This part is the turning head of a camera mast: it pans on the mast, and the camera's tilt bracket hinges on it.

Heights are from the mast's shoulder:
- Above the shoulder, the 25 mm mast has a spigot, 15.94 mm across and 52 mm long.
- A screw with a 7 mm round head stands out of the spigot's rear at 14 mm, its top 12 mm from the axis. It must stop the pan at 30 degrees each way.
- An M6 x 12 thumb screw locks the pan.
- The tilt bracket is a steel plate that bears on an upright face 10 mm left of the axis. It pivots on an M6 shoulder screw at 96 mm and is clamped by an M5 screw 17 mm below. Within 10 mm fore and aft of the axis it sweeps 29.3 mm below the pivot; its shelf passes 17 mm above.
- A knock of 50 N on the camera's top, 90 mm above the pivot. Five a year.

The bracket's face must stand true to the spigot, so I machine the head in one piece from 28 mm aluminium bar. A 16 mm bore, 55 mm deep, turns on the spigot with 0.06 mm of play. It is 3 mm deeper than the spigot is long, so the sleeve rests on the shoulder.

The round body ends at 66 mm, 30 mm below the pivot, which leaves 0.7 mm under the bracket at full tilt. At 29 mm the bracket would run up to 0.3 mm into the rim; a 0.5 mm chamfer there, the most that the tongue's corners allow, would leave only about 0.2 mm for paint and the pivot's play. Above the body a tongue, 10 x 18 mm, rises to 105 mm with its left face 10 mm off the axis. Its top corners lie 12.7 mm from the pivot, under the shelf at every tilt. A 50 N knock on the camera's top bends it to about 25 MPa at the clamp screw's hole.

A slot in the rear, 17.8 x 8.4 mm, takes the stop screw's head; its ends limit the pan. The thumb screw's M6 thread sits at 43 mm, and the screw presses straight on the spigot.

The part in FreeCAD (millimetres):

```python
"""Pan sleeve."""

import math
import FreeCAD as App
import Part
from FreeCAD import Vector

SPIGOT_D = 16
SLEEVE_D, SLEEVE_L, SLEEVE_BORE_L = 28, 66, 55  # the round body ends clear of the tilt bracket's sweep
TONGUE = (10, 18, 39)
PIVOT_H = 96
LOCK_R = 17
THUMB_H = 43
STOP_H = 14
PAN = 30


def polar(r, angle):
    return r * math.cos(math.radians(angle)), r * math.sin(math.radians(angle))


STOP_RIM = (3.5, SPIGOT_D / 2 + 3.6)  # the outer edge of the stop screw's head
STOP_SLOT = (2 * (polar(STOP_RIM[0], PAN)[0] + polar(STOP_RIM[1], PAN)[1]) + 0.1, 8.4)  # its ends stop the pan


def bottom_edges(shape):
    return [e for e in shape.Edges if abs(e.CenterOfMass.z) < 0.01]


def slot(length, width, z, depth):
    r = width / 2
    a = length / 2 - r
    wire = Part.Wire([
        Part.LineSegment(Vector(-a, 0, z - r), Vector(a, 0, z - r)).toShape(),
        Part.Arc(Vector(a, 0, z - r), Vector(a + r, 0, z), Vector(a, 0, z + r)).toShape(),
        Part.LineSegment(Vector(a, 0, z + r), Vector(-a, 0, z + r)).toShape(),
        Part.Arc(Vector(-a, 0, z + r), Vector(-a - r, 0, z), Vector(-a, 0, z - r)).toShape(),
    ])
    return Part.Face(wire).extrude(Vector(0, depth, 0))


sleeve = Part.makeCylinder(SLEEVE_D / 2, SLEEVE_L)
sleeve = sleeve.makeChamfer(1, bottom_edges(sleeve))
sleeve = sleeve.fuse(Part.makeBox(*TONGUE, Vector(0, -TONGUE[1] / 2, SLEEVE_L))).removeSplitter()
sleeve = sleeve.cut(Part.makeCylinder(SPIGOT_D / 2, SLEEVE_BORE_L))
sleeve = sleeve.makeChamfer(0.5, [min(bottom_edges(sleeve), key=lambda e: e.Curve.Radius)])
sleeve = sleeve.cut(slot(*STOP_SLOT, STOP_H, SLEEVE_D))

X = Vector(1, 0, 0)
for hole in (
    Part.makeCylinder(6 / 2, SLEEVE_D, Vector(0, 0, THUMB_H), X),  # M6, pan lock
    Part.makeCylinder(6 / 2, 2 * SLEEVE_D, Vector(-SLEEVE_D, 0, PIVOT_H), X),  # M6, tilt pivot
    Part.makeCylinder(5 / 2, 2 * SLEEVE_D, Vector(-SLEEVE_D, 0, PIVOT_H - LOCK_R), X),  # M5, tilt lock
):
    sleeve = sleeve.cut(hole)

result = sleeve.removeSplitter()
Part.show(result)
```
